- The lever on a drone's control surface that a pushrod pulls. Six per aircraft, 300 a year, one pattern for all.
- Datum: the surface's hinge axis.
- The pushrod's ball link works 20 mm below the axis, straight under it and 3.6 mm to one side of the lever's mid-plane, and is held from the side by an M2 × 8 screw.
- The lever is held in a solid nylon block in the surface, 8 mm wide. The block's lower face is about 6 mm below the axis.
- Bores for hinge rod and powder take up the first 7.2 mm behind the axis.
- Servo stall torque is 2.5 N m on a 20 mm arm.
- The surface swings ±25°, in rain and sun.

At stall the pushrod pulls with 2.5 / 0.020 = 125 N. A flat lever takes that easily, so it is laser-cut from 3 mm aluminium, with the M2 thread tapped in the plate: seven turns, and no nut.

The ball sits exactly 20 mm under the hinge, equal to the servo's arm, so surface and servo turn by nearly the same angle. The bores prevent a root right there. The tongue enters the block from 9 to 23 mm behind the axis, and the lever slants forward to the ball.

The tongue is 14 mm wide and reaches 1 mm above the axis, which gives about 7 mm of bonded depth. The slanted arm is weakest where it leaves the tongue, 7.7 mm deep and about 8 mm above the ball: 125 × 8 = 1,000 N mm, or about 34 MPa in bending. The ball's 3.6 mm offset bends the plate sideways and adds about as much again, still far below yield. A round end of 7.6 mm leaves 2.8 mm of metal round the thread.

CAD program (CadQuery, mm):

```python
"""Horn."""

import cadquery as cq

ARM = 20
HORN_T = 3
HORN_TONGUE = (9, 23)

y0, y1 = HORN_TONGUE

result = (
    cq.Workplane("YZ")
    .polyline([(y0, 1), (y0, -9), (-2.5, 2.5 - ARM), (2.5, -2.5 - ARM), (y1, -9), (y1, 1)])
    .close()
    .extrude(HORN_T / 2, both=True)
    .union(cq.Workplane("YZ").center(0, -ARM).circle(7.6 / 2).extrude(HORN_T / 2, both=True))
    .cut(cq.Workplane("YZ").center(0, -ARM).circle(2 / 2).extrude(HORN_T, both=True))
)
```
